- Holds the fixed pivot of a toy's boom in front of its mast.
- Datum: the front one of two pins in the mast's outer face. The second pin is 7.5 mm behind it at the same height.
- Both pins have hexagon plugs for 4.2 mm holes, 3.5 mm long beyond a collar 5.0 mm in diameter that stands 1.2 mm out of the mast.
- Another link, 7.2 mm wide, lies against the mast with its centre line 7.5 mm below these pins, and reaches 17.6 mm forward of the front one. The two must not touch.
- Boom pivot: 34.4 mm forward and 11.4 mm up. Its pin is 4.0 mm in diameter, with a 5.0 mm collar on the mast's side. The split end reaches 5 mm past the mast's outer plane, and its 4.6 mm barbs catch at 3.9 mm.
- Worst load at the pivot: 20 N in the plane of the arm, when a child holds it.
- The piece is reused in other models, so spare 4.2 mm holes are useful.
- Hand assembly, no tools. 100,000 a year.

Two pins in a row and a pivot that sits higher call for a dog-leg: two parallel limbs, 11.4 mm apart, with a sloping knee between them. The pivot pin's reach sets the thickness at 5 mm.

I make it an injection-moulded ABS link, 7.2 mm wide, with 1.1 mm rims round pockets and a 1.4 mm floor. That width leaves 0.3 mm to the link below. The rims put the plastic where it resists bending. The weakest section is at a small notch, 5.3 mm in front of the front pin. If the 20 N acts square to the arm, it sees 20 x 31 = 620 N mm, or about 26 MPa.

Every hole is 4.2 mm with a 5.2 mm seat in both faces, 1.2 mm deep. One seat takes a pin's collar, and the other gives the pivot's barbs room to open below the surface. This also lets the piece be used either way round in other models. One spare hole sits on each limb.

All pockets open to one face and have 1 degree of draft, so a plain two-part mould is enough.

The model, in FreeCAD:

```python
"""Boom bracket. The origin is the near limb's spare hole, 10.3 mm in front of the datum pin.
x points forward and y down; the face at z = 5 lies on the mast."""

import math
import FreeCAD as App
import Part
from FreeCAD import Vector

DRAFT = 1
THICK = 5
WIDE = 7.2
RIM, FLOOR, EDGE, BOSS, LEAST_CELL = 1.1, 1.4, 0.3, 7, 2.5
HOLE, SEAT, SEAT_DEPTH = 4.2, 5.2, 1.2
MARK, MARK_AT = 1.2, SEAT / 2 + 0.1  # a nick in a seat's rim; here it is at the near limb's spare hole and does not show where the boom goes
STUB, STUB_LONG = 1.6, 2.4
DOG_HOLES, DOG_OFFSET, DOG_FAR_HOLES = (-17.8, -10.3, 0), 11.4, (16.6, 24.1)
DOG_KNEES = (1.2, 11)
DOG_NOTCH, DOG_NOTCH_AT = 2, (-5, WIDE / 2 - 0.3)


def polar(start, length, angle):
    return start[0] + length * math.cos(math.radians(angle)), start[1] + length * math.sin(math.radians(angle))


def narrowing(start, end, angle):
    return abs(end - start) * math.tan(math.radians(angle))


def shape(corners, inset, z):
    """A counterclockwise polygon, moved inward by the inset; a corner with a third number is rounded by that radius."""
    runs = []
    for i, corner in enumerate(corners):
        before, after = corners[i - 1], corners[(i + 1) % len(corners)]
        u = Vector(corner[0] - before[0], corner[1] - before[1], 0).normalize()
        v = Vector(after[0] - corner[0], after[1] - corner[1], 0).normalize()
        inward = Vector(-u.y - v.y, u.x + v.x, 0)
        miter = inward * (1 / (1 + u.dot(v)))
        point = Vector(corner[0], corner[1], z) + miter * inset
        if len(corner) == 3:
            radius = corner[2] - inset
            reach = radius * math.tan(u.getAngle(v) / 2)
            middle = point + miter * radius - inward.normalize() * radius
            runs.append([point - u * reach, middle, point + v * reach])
        else:
            runs.append([point])
    edges = []
    for run, following in zip(runs, runs[1:] + runs[:1]):
        if len(run) == 3:
            edges.append(Part.Arc(*run).toShape())
        edges.append(Part.LineSegment(run[-1], following[0]).toShape())
    return Part.Wire(edges)


def bar(a, b, width, z):
    """A round-ended strip between two points."""
    a, b = Vector(a[0], a[1], z), Vector(b[0], b[1], z)
    along = (b - a).normalize() * (width / 2)
    side = Vector(-along.y, along.x, 0)
    return Part.Wire([
        Part.LineSegment(a - side, b - side).toShape(),
        Part.Arc(b - side, b + along, b + side).toShape(),
        Part.LineSegment(b + side, a + side).toShape(),
        Part.Arc(a + side, a - along, a - side).toShape(),
    ])


# The drafted solids run from z = start to z = end, narrowing by the draft as they go.
def drafted_shape(corners, inset, start, end, angle=DRAFT):
    taper = narrowing(start, end, angle)
    return Part.makeLoft([shape(corners, inset + taper, end), shape(corners, inset, start)], True, True)


def drafted_bar(a, b, width, start, end, angle=DRAFT):
    taper = narrowing(start, end, angle)
    return Part.makeLoft([bar(a, b, width - 2 * taper, end), bar(a, b, width, start)], True, True)


def drafted_disc(at, diameter, start, end, angle=DRAFT):
    radius = diameter / 2
    return Part.makeCone(radius, radius - narrowing(start, end, angle), abs(end - start),
                         Vector(at[0], at[1], start), Vector(0, 0, end - start))


def pin_holes(points):
    """Pin holes: a straight land, and toward each face a seat for the pin's collar or barb."""
    radius = SEAT / 2
    flare = radius + narrowing(0, SEAT_DEPTH, DRAFT)
    holes = []
    for x, y in points:
        holes.append(Part.makeCylinder(HOLE / 2, THICK, Vector(x, y, 0)))
        holes.append(Part.makeCone(flare, radius, SEAT_DEPTH, Vector(x, y, 0)))
        holes.append(Part.makeCone(radius, flare, SEAT_DEPTH, Vector(x, y, THICK - SEAT_DEPTH)))
    return holes


def ribbed(outline, bosses, solid_at, solid_diameter):
    """A link: flat at z = 0, with a rim and hole bosses round pockets that open at z = THICK."""
    kept = [drafted_disc(at, BOSS, THICK, 0, -DRAFT) for at in bosses]
    for a, b in zip(bosses, bosses[1:]):
        if math.dist(a, b) < BOSS + 1.5:
            kept.append(drafted_bar(a, b, 2.4, THICK, 0, -DRAFT))
    kept.append(drafted_disc(solid_at, solid_diameter, THICK, 0, -DRAFT))
    cells = drafted_shape(outline, RIM, THICK, FLOOR).cut(kept)
    pockets = [cell for cell in cells.Solids if cell.Volume > LEAST_CELL * cell.BoundBox.ZLength]

    link = drafted_shape(outline, 0, THICK, 0)
    link = link.makeFillet(EDGE, [e for e in link.Edges if e.CenterOfMass.z < 0.01])
    return link.cut(pockets)


def gate_stub(at, angle):
    """What the side cutters leave of the gate, on the ribbed face's edge."""
    return drafted_bar(at, polar(at, STUB_LONG - STUB / 2, angle), STUB, THICK, THICK - STUB)


def hole_mark(at, angle, face, floor):
    return drafted_disc(polar(at, MARK_AT, angle), MARK, face, floor)


def dog_leg():
    near, far = [(x, 0) for x in DOG_HOLES], [(x, -DOG_OFFSET) for x in DOG_FAR_HOLES]
    (x0, x1), half, knee = DOG_KNEES, WIDE / 2, 1.6
    outline = [(DOG_HOLES[0] - half, half, 3.5), (DOG_HOLES[0] - half, -half, 3.5), (x0 - knee - 1, -half), (x1 - knee, -DOG_OFFSET - half), (DOG_FAR_HOLES[1] + half, -DOG_OFFSET - half, 3.5),
               (DOG_FAR_HOLES[1] + half, half - DOG_OFFSET, 3.5), (x1 + knee, half - DOG_OFFSET), (x0 + knee - 0.6, half, 3.5)]
    leg = ribbed(outline, near + far, DOG_NOTCH_AT, DOG_NOTCH + 2 * RIM)
    leg = leg.cut(drafted_bar(DOG_NOTCH_AT, polar(DOG_NOTCH_AT, 2, 90), DOG_NOTCH, THICK, 0, -DRAFT))
    leg = leg.cut(pin_holes(near))
    leg = leg.cut(hole_mark(near[2], -85, 0, SEAT_DEPTH - 0.2))
    return leg.cut(pin_holes(far))


bracket = dog_leg().fuse(gate_stub((DOG_FAR_HOLES[1] + WIDE / 2 - 0.1, -DOG_OFFSET), 0))

result = bracket.removeSplitter()
Part.show(result)
```
